- Closes one end of the resin-filled stator room in an underwater thruster, and anchors the parts screwed to that end.
- Datum: duct axis, z = 0 at the room, z outward.
- Housing: 180 mm bore, stepping down to 178 mm at z = 0. Its M3 screws enter radially at z = 5, at 30, 150, 210 and 330°, tips 82.35 mm from the axis.
- Glass-epoxy liner: 154.4/156.4 mm, ends at z = 8.4. The joint must hold liquid resin.
- A bearing flange seats at z = 10, under six M4 screws on a 165 mm circle at 0, 54, 126, 180, 234 and 306°, with a 3 mm dowel at 90°; screws and dowel reach down to z = 4. The bearing's 154.3 mm pilot passes through the ring into the liner.
- Anode: one M5 radially at 270°, z = 5, tip 82.35 mm from the axis.
- Mount: two M5 parallel to the 90° direction at z = 5, 30 mm either side of the axis, tips 75 mm above it. Together they pull 840 N.
- Sea water outside. The anode's current passes through.
- 300 a year.

The ring must seal a room and still offer threads from three directions. I turn it from 6061-T6 and anodise it with the threads masked, so that they conduct.

It fills the space from z = 0 to 10. An M5 hole at mid height then has 2.5 mm of metal on each side. The outside is 179.9 mm, which leaves a thin bond line in the housing. The liner enters a 156.5 mm seat 8.5 mm deep, and a 1.5 mm lip covers its end.

No hole may open into the resin. The M4, M3, dowel and anode holes are blind. The two mount holes run through to the liner's seat, where the bonded liner closes them. A spot face at 83 mm gives their screws 8 mm of thread, and 420 N on an M5 is only about 30 MPa.

The model, in build123d:

```python
"""End ring. Bonded between housing and bore liner, it closes the stator's room: no hole opens into that. Its threads are masked from anodising."""

from math import cos, radians, sin
from build123d import *

LEAD_IN, EDGE = 0.5, 0.3
SLIP = 0.1
BOND = 0.1
PRESS = 0.02
TOP, BOTTOM = 90, 270
SEAT_D = 180
END_RING_L = 10
END_RING_LIP = 1.5
CAN_ID, CAN_OD = 154.4, 156.4
SHELL_SCREW = 3
SHELL_TAP = 8.5
SHELL_ANGLES = (30, 150, 210, 330)
DOWEL_D = 3
DOWEL_IN = 6
RING_SCREW = 4
RING_PCD = 165
RING_ANGLES = (0, 54, 126, 180, 234, 306)
RING_TAP = 7.1
SOCKET_SCREW = 5
SOCKET_SCREW_L = 30
SOCKET_SCREW_X = 30
SPOT_D = 6
SPOT_H = 83
ANODE_SCREW = 5
ANODE_TAP = 9


def polar(r, angle, z=0):
    return Vector(r * cos(radians(angle)), r * sin(radians(angle)), z)


def radial(r, angle, z=0, way=1):
    """A place on a cylinder whose Z points outward, or inward for way = -1."""
    return Plane(polar(r, angle, z), x_dir=(0, 0, 1), z_dir=polar(way, angle)).location


def half_section(*corners):
    """Half section of a turned piece. A corner is (diameter, z), then a chamfer (positive) or a radius (negative)."""
    with BuildSketch(Plane.XZ) as section:
        Polygon(*[(d / 2, z) for d, z, *_ in corners], align=None)
        for d, z, size in (corner for corner in corners if len(corner) == 3):
            corner = section.vertices().sort_by_distance((d / 2, z))[0]
            if size > 0:
                chamfer(corner, size)
            else:
                fillet(corner, -size)
    return section.sketch


def end_ring_section():
    outer, seat, floor = SEAT_D - SLIP, CAN_OD + BOND, END_RING_L - END_RING_LIP
    return half_section((seat, 0, LEAD_IN), (outer, 0, EDGE), (outer, END_RING_L, EDGE), (CAN_ID, END_RING_L, LEAD_IN), (CAN_ID, floor), (seat, floor))


middle, outer = END_RING_L / 2, (SEAT_D - SLIP) / 2
with BuildPart() as ring:
    revolve(end_ring_section(), Axis.Z)
    with Locations(*[polar(RING_PCD / 2, angle, END_RING_L) for angle in RING_ANGLES]):
        Hole(RING_SCREW / 2, RING_TAP)
    with Locations(polar(RING_PCD / 2, TOP, END_RING_L)):
        Hole((DOWEL_D - PRESS) / 2, DOWEL_IN + LEAD_IN)
    with Locations(*[radial(outer, angle, middle) for angle in SHELL_ANGLES]):
        Hole(SHELL_SCREW / 2, SHELL_TAP)
    with Locations(radial(outer, BOTTOM, middle)):
        Hole(ANODE_SCREW / 2, ANODE_TAP)
    with Locations(*[Location((x, SPOT_H, middle), (-90, 0, 0)) for x in (-SOCKET_SCREW_X, SOCKET_SCREW_X)]):
        CounterBoreHole(SOCKET_SCREW / 2, SPOT_D / 2, 0, SOCKET_SCREW_L)

result = ring.part
```
